On the robot's head, each pole of the solar panel ends in a coil spring that presses on a wire's fork terminal. We need the piece that keeps the spring in line. All depths are from the outer face of the plastic boss it goes into.

The outer boss is 8.6 mm across, with a 4.3 mm through hole, 3.7 mm long. Then comes a gap from 3.7 to 8 mm. It holds the fork, whose slot is 4.3 mm wide, the spring, 4.5 mm inside, and the panel's eyelet, with a 4.3 mm hole. Behind the gap is an inner boss with a blind hole, 4.3 mm at the mouth, narrowing slightly over 6.8 mm.

The child pushes the piece in once and it stays. Forks are slid in and out from the side many times to reverse the robot. The spring's force is 2 N. It must not conduct. It should look like a terminal screw, so that children see where the wire goes. 400,000 a year.

It must not short the circuit, and 2 N is little load, so moulded ABS is enough.

The shank is 11.3 mm long. It crosses the gap and enters the inner boss by 3.3 mm, so it is held at both ends when a fork is pushed in sideways. At about 4.1 mm thick it guides the spring and still lets the fork's slot pass. It tapers a little and has a 1 mm bevel at the tip, to find its way through spring and eyelet.

Grip comes only from the root. There the corners of a hexagon stand 0.1 mm wider than the hole and crush in the outer boss. The rest slips in, so the child pushes hard only at the end.

The domed head, 9.4 mm across, covers the boss and stops the plug. A cross, 1.2 mm deep, makes it look like a screw. All of it draws along the axis, with the mould parted at the widest line of the head.

The model, in CadQuery:

```python
"""Contact plug. A dummy screw that carries the spring between its bosses, and stays in. Z = 0 bears on the outer boss."""

import cadquery as cq

crush, crush_band, crush_ramp = 0.1, 0.7, 0.3  # the band's corners are this much wider than the hole; its length and ramps
slip = 0.05  # play of what is only located
lead_in = 0.4
play = 0.2  # running clearance
rib = 1.1
contact_x = (6, 10.7, 14, 18.3, 22)
plug_d, plug_head, plug_dome, plug_cross_depth = 9.4, 5, (2.3, 2.2), 1.2  # dome: radius of its flat, height
plug_hole_d = 4.3  # the plug's shank guides the spring


def peg(root, tip, band_end, hole, corners=6):
    """A peg along Z that slips in a round hole; only the corners of its band, which starts at the root, crush."""
    loose, tight = hole - slip, hole + crush
    direction = 1 if tip > root else -1
    sections = [
        (root, tight),
        (root + direction * band_end, tight),
        (root + direction * (band_end + crush_ramp), loose),
        (tip - direction * lead_in, loose),
        (tip, loose - 2 * lead_in),
    ]
    wires = [cq.Workplane("XY", origin=(0, 0, z)).polygon(corners, across).val() for z, across in sections]
    return cq.Workplane(obj=cq.Solid.makeLoft(wires, True))


r, shank = plug_d / 2, (plug_hole_d - slip) / 2
grip_end, tip = contact_x[3] - contact_x[4], contact_x[1] - contact_x[4]

plug = (
    cq.Workplane("XZ")
    .polyline([
        (0, tip),
        (shank - 0.7, tip),
        (shank - 0.11, tip + 1),
        (shank - 0.01, 0),
        (r - 0.3, 0),
        (r, 0.3),
        (r - 0.03, plug_head - plug_dome[1]),
        (plug_dome[0], plug_head),
        (0, plug_head),
    ])
    .close()
    .revolve(360, (0, 0), (0, 1))
)
plug = plug.union(peg(0, grip_end + play, 0.3 + lead_in + crush_band, plug_hole_d))

# the cross for the screwdriver, its sides leaning in by the mould's draft
top = cq.Workplane("XY", origin=(0, 0, plug_head))
cross = top.rect(plug_d - 2, rib).extrude(-plug_cross_depth, taper=5, combine=False).union(
    cq.Workplane("XY", origin=(0, 0, plug_head)).rect(rib, plug_d - 2).extrude(-plug_cross_depth, taper=5)
)

result = plug.cut(cross)
```
